An emergency stop button sits in a thin sheet panel at the rear of a robot. People strike it hard, and the panel alone would give way. A part is needed behind it that passes the blow to the frame.

The datum is the button's axis, where it meets the panel's inner face.
- Blow: 300 N, along the axis.
- Panel: 1.2 mm steel, painted after this part is joined to it.
- Frame: a level square tube, 25 mm high with 3 mm corner radii, centred on the axis, its face 79.3 mm from the panel. It reaches 65 mm to each side.
- Button: 22 mm barrel, 41 mm deep inside, with a nut 26 mm across flats. Its lead leaves at the back and must get out.
- The lid's underside is 40 mm above the axis.
- 150 a year.

The blow has to go round the button's barrel and nut, so the part is a channel that covers them like a hood. Outside it is 44 mm wide and 40 mm high, in 2 mm DC01. The 40 mm between its legs leaves 5 mm beside the nut's corners. The top stands 22 mm above the axis, well under the lid.

It is as long as the gap, 79.3 mm, so the legs meet the tube before the panel has bent far. They reach from 20 mm above the axis to 18 mm below, and so cross the tube's full height and press near its stiff corners. On the tube's 19 mm of flat face the contact is 2 x 2 x 19 = 76 mm², and 300 N gives 4 MPa.

The open underside lets the lead drop out. Two bends in a laser-cut blank make the part, and mild steel welds readily to the panel.

CAD program (FreeCAD, mm):

```python
"""Rear brace."""

import FreeCAD as App
import Part
from FreeCAD import Vector

PED_X = 200
PED_Y = 268
PANEL_T = 1.2
TUBE = 25
UPRIGHT_Y = 175
ROLLER_PITCH = 77.5
FRAME_X = ROLLER_PITCH  # from the robot's middle to the frame's side tubes
BRACE = (44, 40, 2)
BRACE_L = (PED_Y - PANEL_T - UPRIGHT_Y - TUBE / 2, PED_X - PANEL_T - FRAME_X - TUBE / 2)  # this part's length, then that of a like part behind a button on the robot's left side


def rounded_block(w, high, length, top, r):
    """A block along z, centred on x, with its two long edges at the top rounded."""
    block = Part.makeBox(w, high, length, Vector(-w / 2, top - high, 0))
    edges = [e for e in block.Edges if abs(e.CenterOfMass.z - length / 2) < 1e-3 and abs(e.CenterOfMass.y - top) < 1e-3]
    return block.makeFillet(r, edges)


def make_brace(length):
    """A hood over a stop button, from the panel to a tie of the frame, which takes the blow. From the datum, y points up and z runs level toward the tube."""
    w, high, t = BRACE
    outside = rounded_block(w, high, length, w / 2, 2 * t)
    inside = rounded_block(w - 2 * t, high - t, length, w / 2 - t, t)
    return outside.cut(inside)


result = make_brace(BRACE_L[0])
Part.show(result)
```
